- Keeps a gear wheel and a roller bearing apart on the hollow output shaft of a cart's reducer, and passes the gear's thrust to the bearing.
- From the gear's face, the bearing's inner ring begins 53 mm along the shaft.
- The shaft there is ground to 65.03. It steps up to 72 at the gear's face.
- The gear's bore is 72 with 0.5 mm chamfers. The inner ring's shoulder is 77.7 across.
- The bearing's outer ring stands still and begins at 87 across.
- A gear on the next shaft turns beside the part, from 8 to 44 mm beyond the gear's face. Its teeth come within 41.2 mm of the hollow shaft's axis.
- Thrust: 4 kN at most, from the gear toward the bearing. The part turns with the shaft at 18.5 rpm, in oil.
- 60 a year.

Between a step of 72 and the next shaft's teeth, which leave room for 82.4, there is little choice of diameter. The spacer is 78 across, level with the inner ring's shoulder, so it supports that ring fully, stays 4.5 mm inside the standing one and clears the teeth by 2.2 mm.

On the gear it bears only outside the bore's chamfer and inside its own, from 73 to 77 mm. That ring has 470 mm², so 4 kN make 8.5 MPa, and plain C45 needs no hardening.

It is turned from tube, which saves drilling out a 65 mm core. The bore of 65.1 slides over the ground seat by hand. Both faces are square to the bore, 53 mm apart, and all edges are broken by 0.5 mm so that they clear the corners of their neighbours.

CAD program (build123d, mm):

```python
"""Output spacer."""

from math import hypot
from build123d import *

LID_SEAT = 78
NJ1013 = (65, 100, 18)
GEAR_Z = [(-32, -8), (33, 69), (-30, 25)]  # faces of the three wheels


def broken(corners):
    """Corners (x, y), (x, y, radius) or (x, y, -chamfer), with each chamfer worked out."""
    points = []
    for k, corner in enumerate(corners):
        if len(corner) == 3 and corner[2] < 0:
            for other in (corners[k - 1], corners[(k + 1) % len(corners)]):
                share = -corner[2] / hypot(other[0] - corner[0], other[1] - corner[1])
                points.append((corner[0] + (other[0] - corner[0]) * share, corner[1] + (other[1] - corner[1]) * share))
        else:
            points.append(corner)
    return points


def outline(corners, plane=Plane.XY):
    points = broken(corners)
    with BuildSketch(plane) as sketch:
        Polygon(*[p[:2] for p in points], align=None)
        for x, y, radius in (p for p in points if len(p) == 3):
            fillet(sketch.vertices().sort_by_distance((x, y, 0))[0], radius)
    return sketch.sketch


def section(corners):
    """Half section (radius, z) of a round piece."""
    return outline(corners, Plane.XZ)


def collar(bore, d, z0, z1, lead=0.5):
    return [(bore / 2, z0, -lead), (d / 2, z0, -lead), (d / 2, z1, -lead), (bore / 2, z1, -lead)]


OUTPUT_SPACER = collar(NJ1013[0] + 0.1, 78, 0, LID_SEAT - GEAR_Z[2][1])
corners = OUTPUT_SPACER

with BuildPart() as part:
    revolve(section(corners), Axis.Z)

result = part.part
```
